One person pushes and pulls a 134 kg wheeled machine by a horizontal bar across its back, with up to 300 N at any point along it. The bar is held between two plastic end posts that are screwed to the machine after it has been put in; their axes are 356 mm apart, and each has a 20.1 mm socket for a 20 mm round bar, closed 4 mm beyond the post's axis. Its centre line is 43 mm from the wall, it is gripped with bare or gloved hands in a workshop, and 400 a year are needed.

The sockets settle the outside at 20 mm and the length at 356 + 2 x 4 = 364 mm. The bar then reaches the bottom of both sockets and is captive without a screw or a pin. What remains to choose is the wall and the metal.

I take 6063-T6 tube with a 2 mm wall. The worst place for the load is mid-span: 300 N x 356 mm / 4 = 26,700 N mm. Divided by the tube's section modulus of 464 mm³, that is 58 MPa, about a third of what the alloy bears before it yields. The bar bends by 0.9 mm, too little to work its ends out of the sockets.

With its axis 43 mm out, 33 mm stay free for the fingers between bar and wall.

The tube is a stock size, so making it is two saw cuts and black anodising. That adds about 0.02 mm to the diameter, and the bar still enters its 20.1 mm sockets. A powder coat, at 0.06 mm or more a side, would make it at least 20.12 mm, too thick to go in. The sawn ends lie inside the sockets, away from the hands.

CAD program (FreeCAD, mm):

```python
"""Handle bar, drawn upright along z; the origin is at its middle."""

import FreeCAD as App
import Part
from FreeCAD import Vector

BAR_Y = 178
BAR_D = 20
BAR_WALL, BAR_SOCKET = 2, 4

half = BAR_Y + BAR_SOCKET
base = Vector(0, 0, -half)
bar = Part.makeCylinder(BAR_D / 2, 2 * half, base)
bore = Part.makeCylinder(BAR_D / 2 - BAR_WALL, 2 * half, base)

result = bar.cut(bore)
Part.show(result)
```
